In a folding chair's side frame, this part joins the rear leg to the seat's main bolt and stops the frame when open. The datum is its pivot on the leg.

- The leg is a 20 mm coated tube, leaning forward 25.5° from vertical. The pivot is a 6 mm rivet through a bush 22 mm long.
- Open, the M8 main bolt lies 76 mm up the leg and 21 mm behind its axis. Both pivots run across the chair.
- To fold, the part swings back and down about 149° and rests on the leg again.
- Inboard, a spacer's face is 15 mm from the leg's mid-plane. The bolt's 14 mm button head is outboard.
- Load: half a 150 kg sitter's weight, 735 N, down at the bolt.
- Rain and sun; 120,000 a year, for left and right.

Open, the bolt stands 76 sin 25.5° − 21 cos 25.5° = 14 mm ahead of the pivot. The sitter's weight therefore presses the part against the leg, and a saddle there is the stop. No latch is needed.

I mould it in PA6-GF30, since one shot gives the fork, the saddles and the bolt's seat. Two cheeks straddle the leg, about 22.2 mm apart at the bush. Each is about 2.9 mm thick there, so the rivet's bearing pressure is 735 / (2 × 2.9 × 6) = 21 MPa. From 55 mm up, the head closes over the tube in two hollow saddles, one for open and one for folded. Front and back are alike, so the same moulding serves both sides of the chair.

The head is cored from above to keep the walls even, with a 3 mm drain. A 2 mm recess takes the bolt head. Outer faces have at least 0.6° of draft.

CAD program (CadQuery, mm):

```python
"""Leg fitting. From its pivot on the rear leg up z to the main bolt, both along x. One saddle lies on the leg when open, the other when folded."""

from math import atan2, degrees, hypot, radians, sqrt, tan
import cadquery as cq

REAR_TUBE = (20, 1.8)
DRAFT = 0.6
HOLE_6 = 6.3
HOLE_8 = 8.3
FITTING_UP = 76
FITTING_OUT = 21
FITTING, FITTING_TILT = hypot(FITTING_UP, FITTING_OUT), degrees(atan2(FITTING_OUT, FITTING_UP))
FITTING_HALF, FITTING_GAP, FITTING_WIDTHS, FITTING_HEAD, FITTING_SADDLE = 14.9, 10.3, (19, 28), 13, 55
FITTING_WALL, FITTING_CHEEK, FITTING_EDGE, BOLT_SINK, BOLT_SEAT, DRAIN, COAT = 2.6, 4.4, 2, 2, 14.6, 3, 0.08


def fitting_half(z):
    return FITTING_HALF - (FITTING - z) * tan(radians(DRAFT))


def rounded_section(z, length, width, radius):
    return cq.Sketch().rect(length, width).vertices().fillet(radius).moved(cq.Location(cq.Vector(0, 0, z)))


def leg(radius, tilt):
    """A long cylinder through the pivot, tilted about x."""
    return cq.Workplane("XY").circle(radius).extrude(150, both=True).rotate((0, 0, 0), (1, 0, 0), tilt)


def outline(points, z, radius):
    """Edges through the points in turn: straight along the sides, arcs round the corners."""
    edges = []
    for (x0, y0), (x1, y1) in zip(points, points[1:] + points[:1]):
        start, end = cq.Vector(x0, y0, z), cq.Vector(x1, y1, z)
        if abs(x1 - x0) > 1e-6 and abs(y1 - y0) > 1e-6:
            bulge = radius * (sqrt(0.5) - 0.5)
            x, y = (x0 + x1) / 2, (y0 + y1) / 2
            middle = cq.Vector(x + (bulge if x > 0 else -bulge), y + (bulge if y > 0 else -bulge), z)
            edges.append(cq.Edge.makeThreePointArc(start, middle, end))
        else:
            edges.append(cq.Edge.makeLine(start, end))
    return edges


def fitting_pocket():
    """Cores the fitting's head from above."""
    tip, top = -FITTING_WIDTHS[0] / 2, FITTING + FITTING_HEAD + 1
    radius = 1
    (x0, y0), (x1, y1) = [
        (fitting_half(z) - FITTING_CHEEK, width / 2 - FITTING_WALL) for z, width in zip((tip, top), FITTING_WIDTHS)
    ]

    # One corner, from the cheek round to the wall: points at the tip and the points above them at the top
    low = [
        (x0, y0 - radius),
        (x0 - radius, y0),
        (y0 * x1 / (y1 - radius), y0),
        (y0 * (x1 - radius) / y1, y0),
    ]
    high = [
        (x1, x1 * (y0 - radius) / x0),
        (x1, x1 * y0 / (x0 - radius)),
        (x1, y1 - radius),
        (x1 - radius, y1),
    ]
    three_low, three_high = [low[0], low[1], low[3]], [high[0], high[2], high[3]]

    low_points, high_points = [], []
    for sx, sy, lows, highs in (
        (1, 1, three_low, three_high),
        (-1, 1, three_low[::-1], three_high[::-1]),
        (-1, -1, three_low, three_high),
        (1, -1, low[::-1], high[::-1]),
    ):
        low_points += [(sx * x, sy * y) for x, y in lows]
        high_points += [(sx * x, sy * y) for x, y in highs]

    low_edges, high_edges = outline(low_points, tip, radius), outline(high_points, top, radius)
    faces = [cq.Face.makeRuledSurface(a, b) for a, b in zip(low_edges, high_edges)]
    faces += [cq.Face.makeFromWires(cq.Wire.assembleEdges(edges)) for edges in (low_edges, high_edges)]
    core = cq.Workplane(obj=cq.Solid.makeSolid(cq.Shell.makeShell(faces)))

    above = cq.Workplane("XY", origin=(0, 0, FITTING_SADDLE + FITTING_WALL)).rect(top, top).extrude(top)
    pocket = core.intersect(above)
    for tilt in (FITTING_TILT, -FITTING_TILT):
        pocket = pocket.cut(leg(REAR_TUBE[0] / 2 + FITTING_WALL, tilt))
    return pocket


tip, top = -FITTING_WIDTHS[0] / 2, FITTING + FITTING_HEAD
sections = [
    rounded_section(z, 2 * fitting_half(z), width, FITTING_EDGE + 1)
    for z, width in zip((tip, top), FITTING_WIDTHS)
]
fitting = cq.Workplane("XY").placeSketch(*sections).loft().faces(">Z").edges().fillet(FITTING_EDGE)

round_end = (
    cq.Workplane("YZ")
    .center(0, -top / 2)
    .rect(2 * top, top)
    .extrude(top, both=True)
    .cut(cq.Workplane("YZ").circle(-tip + 0.8).extrude(2 * top, both=True))
)
fitting = fitting.cut(round_end)

slot_top, slot_bottom = [
    (FITTING_GAP + FITTING_HALF - fitting_half(z), z) for z in (FITTING_SADDLE, FITTING_SADDLE - top)
]
slot = (
    cq.Workplane("XZ")
    .polyline([slot_top, slot_bottom, (-slot_bottom[0], slot_bottom[1]), (-slot_top[0], slot_top[1])])
    .close()
    .extrude(top / 2, both=True)
)
fitting = fitting.cut(slot)

for tilt in (FITTING_TILT, -FITTING_TILT):
    fitting = fitting.cut(leg(REAR_TUBE[0] / 2 + COAT, tilt))
fitting = fitting.cut(fitting_pocket())

drain = cq.Workplane("XY").circle(DRAIN / 2).extrude(top, both=True)
pivot = cq.Workplane("YZ").circle(HOLE_6 / 2).extrude(top, both=True)
bolt = cq.Workplane("YZ", origin=(0, 0, FITTING)).circle(HOLE_8 / 2).extrude(top, both=True)
seat = cq.Workplane("YZ", origin=(FITTING_HALF - BOLT_SINK, 0, FITTING)).circle(BOLT_SEAT / 2).extrude(top)

result = fitting.cut(drain).cut(pivot).cut(bolt).cut(seat)
```
